This cover closes the rear end of a transformer coil and holds the liquid resin poured around it. Take the centre of the core's rear face as datum. The coil stands 20.5 mm out of the face, 81 mm wide and 66 mm high, with 18.5 mm corner radii. On each side of it the core has a window, 22.2 to 44.4 mm from the centre and 66.6 mm high. Steel feet lie on the face from 46 mm outward. Resin is poured from above and stands 45 mm above the centre. Six wires rise 6.5 mm behind the face among insulating fins, which span 50.2 mm and reach 11 mm back. Stay within 34 mm of the face and below the core's top edge at 55.5 mm. The cabinet reaches 40 °C and the windings 105 °C; the material must not feed a fire. 20,000 a year.

The cover is a mould for the resin first and a guard afterwards. It is injection moulded in flame-retardant PBT with 30% glass, which stands the coil's heat. The wall is 1.5 mm thick with 2° of draft.

It is 88 mm wide, 85 mm high and 31 mm deep, which leaves 9 mm of resin behind the coil. The two upright outer edges are chamfered by 17 mm. They follow the coil's round corners about 3 mm away and save resin.

Two ribs, 1.5 mm thick and 66.2 mm high, reach 5 mm into the core windows. They locate the cover and give a face to seal against the outer legs. The lip on the core is 5 mm wide at top and bottom but only 1.5 mm at the sides, where it ends 0.5 mm from the feet.

A mouth in the top, 52 mm wide and 14.5 mm deep, clears the fins and wires and takes the resin.

CAD program (CadQuery, mm):

```python
"""Rear cover. The origin is 5.5 mm above the centre of the core's rear face; y points up and z away from the core.

CORE_Z, COVER_LOW and COVER_TOP are heights above the underside of the feet.
"""

from math import radians, tan
import cadquery as cq

DRAFT = 0.5
PLAY = 0.2
SIDES = (-1, 1)
LEG = 22.2
CORE_LIFT = 6.5
CORE_Z = CORE_LIFT + 2.5 * LEG
COVER_W, COVER_D, COVER_LOW, COVER_TOP, COVER_DRAFT = 88, 31, 25, 110, 2
COVER_H = COVER_TOP - COVER_LOW
COVER_CHAMFER, COVER_R, LIP_W, LIP_H, LIP_T = 17, 2, 1.5, 5, 1.2
COVER_WALL, SPIGOT_L = 1.5, 5
MOUTH_W, MOUTH_D = 52, 14.5


def about(middle, length):
    return middle - length / 2, middle + length / 2


def drafted(width, ys, z0, z1, xs=(0,)):
    """Blocks at each x, full size at z0 and drafted toward z1: ribs when added, pockets when subtracted."""
    plane = cq.Plane((0, sum(ys) / 2, z0), (1, 0, 0), (0, 0, z1 - z0))
    return (
        cq.Workplane(plane)
        .pushPoints([(x, 0) for x in xs])
        .rect(width, ys[1] - ys[0])
        .extrude(abs(z1 - z0), taper=DRAFT)
    )


def cover_form(inset):
    """The outside of a cover, or with the wall as inset its room; it lies on the core at z = 0."""
    return (
        cq.Workplane("XY")
        .rect(COVER_W - 2 * inset, COVER_H - 2 * inset)
        .extrude(COVER_D - inset, taper=COVER_DRAFT)
        .faces(">Z")
        .edges("|Y")
        .chamfer(COVER_CHAMFER - inset * tan(radians(22.5)))
        .edges("not <Z")
        .fillet(COVER_R - inset)
    )


def spigots(play):
    """Two ribs that enter the core's windows: they locate a cover and are sealed to the outer legs."""
    middle = CORE_Z - COVER_LOW - COVER_H / 2
    width = COVER_WALL + PLAY - play
    return drafted(width, about(middle, 3 * LEG - 2 * play), 0, -SPIGOT_L, [s * (2 * LEG - play - width / 2) for s in SIDES])


def cover():
    lip = cq.Sketch().rect(COVER_W + 2 * LIP_W, COVER_H + 2 * LIP_H).vertices().fillet(COVER_R)
    # the edges where the cover's walls rise from the lip
    foot = cq.selectors.BoxSelector(
        (-COVER_W / 2 - 0.5, -COVER_H / 2 - 0.5, LIP_T - 0.1),
        (COVER_W / 2 + 0.5, COVER_H / 2 + 0.5, LIP_T + 0.1),
    )
    return (
        cq.Workplane("XY")
        .placeSketch(lip)
        .extrude(LIP_T, taper=COVER_DRAFT)
        .union(cover_form(0))
        .edges(foot)
        .fillet(COVER_R - COVER_WALL)
        .cut(cover_form(COVER_WALL))
        .union(spigots(PLAY))
    )


def cover_mouth():
    """The opening in the rear cover that takes the insulating fins, the wires and the resin."""
    return drafted(MOUTH_W, about(COVER_H / 2, 3 * LIP_H), 0, MOUTH_D)


result = cover().cut(cover_mouth())
```
